A welding robot stands on a welded steel column. This part closes the column's upper end and is the seat that the robot bolts to. Sizes are in mm from its centre.

- Column below: 360 square outside, 6 wall, corner radius 18, to be welded on all round from outside.
- Robot foot above: 360 square, four M16 screws on a 300 square, reaching 20 below the seat.
- Two 12 mm dowels at (-110, -150) and (110, 150), standing 10 out of the seat, so that a replaced robot returns to its place.
- Load: 1,850 N m of tilting and 680 N m of twist at peak, besides 168 kg of weight.
- The column must not be sealed shut during welding and painting.
- Hands touch the rim when the robot is set down.
- 1,200 a year.

The seat needs threads for four M16 screws, and 1,850 N m over the 300 mm pitch pulls each by 1850 / (2 × 0.3) = 3.1 kN. A 20 mm S235 plate gives the screws their full 20 mm of thread, 1.25 diameters, without nuts that nobody could reach inside the column.

The plate is plasma cut, which suits a plain outline in this thickness. At 380 mm square it stands 10 mm past the column on each side, a ledge for the fillet weld. A 200 mm hole in the middle vents the column.

Welding pulls the plate, so the M16 threads and the dowel holes are made afterwards. It can also leave an unmachined seat some tenths of a millimetre out of flat, so that the screws would bend the robot's foot. The blank is therefore 25 mm thick, and the seat is milled flat to 20 mm after welding, ahead of the threads, the dowel holes and the upper chamfer. The dowel holes are 14 mm deep, which leaves 10 mm of a 24 mm dowel standing out. Two round dowels would not let every replacement robot on: they stand √(220² + 300²) = 372 mm apart, and an m6 dowel has at most 0.018 - 0.007 = 0.011 mm of play in an H7 hole, less than two separately made pairs of holes can differ. The dowel at (110, 150) is therefore a 12 mm diamond pin, its lands across the line to the other dowel, with a p6 shank so that it cannot turn. Its head is 0.03 mm under size and its lands are 2.4 mm wide, so the robot's hole may lie √(1.2² + 6 × 0.03) - 1.2 = 0.07 mm nearer or further. The distance between the two holes is held to ±0.03 mm, and the same is asked of the designer of the robot's foot, so that two pairs differ by 0.06 mm at most. Both outer rims have a 1 mm chamfer for hands and paint.

The part in CadQuery (millimetres):

```python
"""Pedestal top. The origin is the middle of its underside, which lies on the column; the seat is at z = 20."""

import cadquery as cq

FOOT_DOWEL = (12, 24, 10)
TOP_PLATE = 380
TOP_T = 20
PLATE_CHAMFER = 1  # on the cut edges that a hand meets
VENT = 200
FOOT_PITCH = 300
FOOT_PINS = [(-110, -150), (110, 150)]  # a round dowel, and a diamond pin
CORNER_RADIUS = 22
FOOT_THREAD = 16

dowel_diameter, dowel_length, dowel_out = FOOT_DOWEL

plate = (
    cq.Workplane("XY")
    .box(TOP_PLATE, TOP_PLATE, TOP_T, centered=(True, True, False))
    .edges("|Z").fillet(CORNER_RADIUS)
    .faces("<Z or >Z").edges().chamfer(PLATE_CHAMFER)
)

result = (
    plate
    .faces(">Z").workplane(origin=(0, 0, TOP_T))
    .hole(VENT)
    # foot threads
    .rarray(FOOT_PITCH, FOOT_PITCH, 2, 2)
    .hole(FOOT_THREAD)
    # dowel holes
    .faces(">Z").workplane(origin=(0, 0, TOP_T))
    .pushPoints(FOOT_PINS)
    .hole(dowel_diameter, dowel_length - dowel_out)
)
```
